This part closes the underside of a housing for pluggable modules and latches the module. Datum: middle of the mouth on the board's face, x inward, z up, mm.
- The module slides at z 0.5, under a roof at z 9.45. Its triangular post, 2.65 x 2.6 and 0.65 high, is held by its outward face at x 2.2 against 90 N.
- The latch rests at most 8.3 under the roof and is pressed down by hand through the module's bail. A stop lies at x 2.8, z −0.64.
- The board is cut away 10 wide up to x 10.7.
- Housing walls: outer faces y ±7.25, lower edges z 0.5 up to x 7, then z 0.8 to x 33.7.
- Standoffs 1.6 wide at x 11.6, 21.6, 31.6 (y +) and 16.6, 26.6 (y −), each with an outward-leaning clasp ending near z 2.85.
- A foil band passes under the mouth beyond y ±4.3.
- 40,000 a year.

The latch has to be a spring and also carry 90 N, so I make floor and latch from one 0.25 mm phosphor bronze strip, spring temper, in a progressive die.

The tongue is rooted at x 12 and narrows from 8 to 5 mm. Bent up 4 degrees, it stands 8.26 mm under the roof at the catch. A lip turned down at its tip leads the module in. The triangular hole, 3.5 mm wide before rounding, holds the post on its straight edge; the strips beside it see 90 / (1.5 x 0.25) = 240 MPa. Pressed to its stop, the tongue drops 0.94 mm below the floor there, which clears the 0.65 mm post.

From x 7.3 to 33.4 the sides fold up into flaps that lap the walls with 0.05 mm of gap. Five windows, 1.7 mm wide, fit the standoffs and pass the pull to them. Their top edges at z 2.9 snap over the clasps.

The model, in CadQuery:

```python
"""Cage floor."""

from math import radians, tan
import cadquery as cq

CAGE_W = 14
CAGE_T, SLIT, LAP_GAP = 0.25, 0.3, 0.05
CAGE_R, CROSS_R = 0.5, 0.75  # inside radii of folds along and across the cage
FLOOR_TOP = 0.5
FLOOR_L = 33.4
WALL_Y = (CAGE_W + CAGE_T) / 2
FLOOR_Z = FLOOR_TOP - CAGE_T / 2
LAP_Y = WALL_Y + CAGE_T + LAP_GAP
ROOF_W = CAGE_W - 2 * CAGE_R
FLAP_X = 7.3
FLAP_Z = 3.7
LAND_L, LAND_W = FLAP_X - SLIT, 14.4  # at the mouth the walls stand on the flat floor
CLASP_Z = (1.7, 2.9)
STANDOFF_W = 1.6
LEG_WINDOW_W, LEG_WINDOW_Y = STANDOFF_W + 0.1, 6.5  # the windows place the floor within 0.05 and take the latch's pull
FRONT_LEGS = [(11.6, 1), (16.6, -1), (21.6, 1), (26.6, -1), (31.6, 1)]  # x, side
LATCH_W, LATCH_TAPER, LATCH_ROOT, LATCH_SLIT = (5, 8), (3, 6), 12, 12.5  # widths at tip and root
LIP_L, LIP_DROP = 1.4, 0.9
CATCH_X, CATCH_L, CATCH_W = 2.2, 3.8, 3.5  # takes the module's post of 2.65 x 2.6 x 0.65 with 0.3 all round
LATCH_RISE = 4


def block(x, y, z):
    """A box between two values on each axis."""
    size = [abs(b - a) for a, b in (x, y, z)]
    middle = tuple(sum(span) / 2 for span in (x, y, z))
    return cq.Workplane("XY").box(*size).translate(middle)


def about(middle, width):
    return middle - width / 2, middle + width / 2


LIP_Z = FLOOR_Z + (LATCH_ROOT - LIP_L) * tan(radians(LATCH_RISE))
LIP = [(LATCH_SLIT, FLOOR_Z), (LATCH_ROOT, FLOOR_Z), (LIP_L, LIP_Z), (0, LIP_Z - LIP_DROP)]
CATCH = [(CATCH_X, -CATCH_W / 2), (CATCH_X + CATCH_L, 0), (CATCH_X, CATCH_W / 2)]
TONGUE = [(x, side * w / 2) for side in (-1, 1) for x, w in [(-1, LATCH_W[0]), *zip(LATCH_TAPER, LATCH_W), (LATCH_SLIT, LATCH_W[1])][::-side]]


def lip_side(distance):
    """Points along the bent lip, at a distance above its middle line: start, two arcs of three points, end."""
    line = [cq.Vector(x, z) for x, z in LIP]
    normals = [cq.Vector(b.y - a.y, a.x - b.x).normalized() for a, b in zip(line, line[1:])]
    radius = CROSS_R + CAGE_T / 2
    points = [line[0] + normals[0] * distance]
    # up at the root, down at the lip
    for corner, m, n, bend in zip(line[1:], normals, normals[1:], (radius, -radius)):
        centre = corner + (m + n) * (bend / (1 + m.dot(n)))
        points += [centre + d * (distance - bend) for d in (m, (m + n).normalized(), n)]
    points.append(line[-1] + normals[-1] * distance)
    return [(p.x, p.y) for p in points]


def make_latch_tongue():
    """Part of the floor: bent up into the port, with a lead-in lip and a triangular catch."""
    upper = lip_side(CAGE_T / 2)
    lower = lip_side(-CAGE_T / 2)[::-1]
    tongue = (
        cq.Workplane("XZ", origin=(0, LATCH_W[1] / 2, 0))
        .moveTo(*upper[0])
        .lineTo(*upper[1])
        .threePointArc(upper[2], upper[3])
        .lineTo(*upper[4])
        .threePointArc(upper[5], upper[6])
        .lineTo(*upper[7])
        .lineTo(*lower[0])
        .lineTo(*lower[1])
        .threePointArc(lower[2], lower[3])
        .lineTo(*lower[4])
        .threePointArc(lower[5], lower[6])
        .lineTo(*lower[7])
        .close()
        .extrude(LATCH_W[1])
    )
    catch = cq.Workplane("XY").polyline(CATCH).close().extrude(FLAP_Z).edges("|Z").fillet(0.15)
    outline = cq.Workplane("XY").polyline(TONGUE).close().extrude(FLAP_Z)
    return tongue.intersect(outline.cut(catch))


# tray with its sides folded up
tray_x = (FLAP_X, FLOOR_L)
floor = (
    block(tray_x, about(0, 2 * LAP_Y + CAGE_T), (FLOOR_TOP - CAGE_T, FLAP_Z))
    .edges("|X and <Z")
    .fillet(CAGE_R + CAGE_T)
    .cut(
        block(tray_x, about(0, 2 * LAP_Y - CAGE_T), (FLOOR_TOP, FLAP_Z))
        .edges("|X and <Z")
        .fillet(CAGE_R)
    )
)
for length, width in ((LAND_L, LAND_W), (FLAP_X, ROOF_W)):  # flat at the mouth, with bend reliefs
    floor = floor.union(block((0, length), about(0, width), about(FLOOR_Z, CAGE_T)))
for x, side in FRONT_LEGS:  # a window for each leg and its clasp
    floor = floor.cut(block(about(x, LEG_WINDOW_W), (side * LEG_WINDOW_Y, side * CAGE_W), (0, CLASP_Z[1])))
floor = floor.cut(block((0, LATCH_SLIT), about(0, LATCH_W[1] + 2 * SLIT), about(FLOOR_Z, CAGE_T)))
floor = floor.union(make_latch_tongue())

result = floor
```
